Requirements for the driven gear of a 1.9 g servo, 50,000 a year. It turns a small screw at up to 19,100 rpm and must be light.

- Mating pinion: 9 teeth, module 0.2, 20° pressure angle, profile shift +0.4, on centres of 4.2 mm.
- Datum: the front face of a 1.6 mm ring on the screw, against which the gear is pushed. The pinion's teeth reach from 0.15 mm behind it to 1.55 mm ahead.
- The screw's end stands 1.0 mm ahead of the datum. It is 0.7 mm across, with a knurl of 0.76 mm over its crests.
- The motor's fixed nose ends 0.3 mm behind the datum, and its edge comes within 3.1 mm of the screw's axis.
- Stall torque at the screw is 0.9 mN·m. The gear carries no thrust.
- It runs dry, in damp air up to 60 °C.

Centres of 4.2 mm at module 0.2 leave 33 teeth for this gear, a reduction of 3.67:1. A shift of −0.4 answers the pinion's +0.4. The teeth are thinned by 0.08 mm for backlash, so damp and heat do not jam them.

Moulded PA6 is light and runs dry. The tooth load at stall is only 0.9/3.3 = 0.27 N, so a 1.0 mm disc is enough. A 2.4 mm hub lengthens the gear to 1.45 mm and takes in 1.0 mm of the screw's end. It also holds the disc 0.75 mm clear of the motor's nose.

The bore is 0.68 mm. Held to ±0.03 mm, it stays under the 0.76 mm crests. It is blind, with a 0.4 mm floor, so the mould can be gated in the middle of the front face. A 0.05 mm deep well there keeps the gate's stub below the face.

The part in FreeCAD (millimetres):

```python
"""Spur gear. z runs back from its front face at 0 to the hub's end at 1.45, which meets the datum, the ring's front face.

The _Y constants are places along the screw, measured back from the front edge of the servo's board.
"""

import math
import FreeCAD as App
import Part
from FreeCAD import Vector

MODULE, PRESSURE_ANGLE = 0.2, 20
GEAR_TEETH = 33
SHIFT = 0.4  # the pinion's profile shift; the gear has as much the other way
BACKLASH, DEDENDUM = 0.08, 1.5  # the teeth run free on centres 0.1 short; all the backlash comes off the gear
GEAR_FACE_Y, GEAR_T = -2.45, 1.0
GEAR_HUB_D, GEAR_FLOOR = 2.4, 0.4  # the floor closes the bore
GATE_WELL_D, GATE_WELL_DEPTH = 0.7, 0.05  # in the middle of the gear's face
GEAR_PRESS = 0.02
LEAD_IN = 0.1
FRAME_Y0 = -0.35
RING_L = 0.65
RING_Y = FRAME_Y0 - RING_L
GEAR_L = RING_Y - GEAR_FACE_Y
GEAR_SEAT_D = 0.7


def polar(radius, angle):
    return Vector(radius * math.cos(angle), radius * math.sin(angle), 0)


def spline(points):
    curve = Part.BSplineCurve()
    curve.interpolate(points)
    return curve.toShape()


def gear_outline(teeth, shift, thinning):
    """Involute spur teeth, the first one on +x."""
    alpha = math.radians(PRESSURE_ANGLE)
    pitch_r = MODULE * teeth / 2
    base_r, tip_r, root_r = pitch_r * math.cos(alpha), pitch_r + MODULE * (1 + shift), pitch_r - MODULE * (DEDENDUM - shift)
    thickness = MODULE * (math.pi / 2 + 2 * shift * math.tan(alpha)) - thinning

    def half_angle(r):
        pressure = math.acos(min(1, base_r / r))
        return thickness / (2 * pitch_r) + math.tan(alpha) - alpha - math.tan(pressure) + pressure

    foot_r = max(base_r, root_r)
    flank = [foot_r + (tip_r - foot_r) * f for f in (0, 0.15, 0.4, 0.7, 1)]
    step = 2 * math.pi / teeth
    edges = []
    for a in (k * step for k in range(teeth)):
        edges += [
            spline([polar(r, a - half_angle(r)) for r in flank]),
            Part.Arc(polar(tip_r, a - half_angle(tip_r)), polar(tip_r, a), polar(tip_r, a + half_angle(tip_r))).toShape(),
            spline([polar(r, a + half_angle(r)) for r in reversed(flank)]),
            Part.Arc(polar(foot_r, a + half_angle(foot_r)), polar(root_r, a + step / 2), polar(foot_r, a + step - half_angle(foot_r))).toShape(),
        ]
    return Part.Face(Part.Wire(edges))


gear = gear_outline(GEAR_TEETH, -SHIFT, BACKLASH).extrude(Vector(0, 0, GEAR_T))
gear = gear.fuse(Part.makeCylinder(GEAR_HUB_D / 2, GEAR_L)).removeSplitter()
gear = gear.cut(Part.makeCone(GATE_WELL_D / 2, GATE_WELL_D / 2 - GATE_WELL_DEPTH, GATE_WELL_DEPTH))

bore_r = (GEAR_SEAT_D - GEAR_PRESS) / 2
sink_r = GEAR_SEAT_D / 2 + LEAD_IN / 2
sink_depth = sink_r - bore_r
gear = gear.cut(Part.makeCylinder(bore_r, GEAR_L - GEAR_FLOOR, Vector(0, 0, GEAR_FLOOR)))
gear = gear.cut(Part.makeCone(bore_r, sink_r, sink_depth, Vector(0, 0, GEAR_L - sink_depth)))

result = gear
Part.show(result)
```
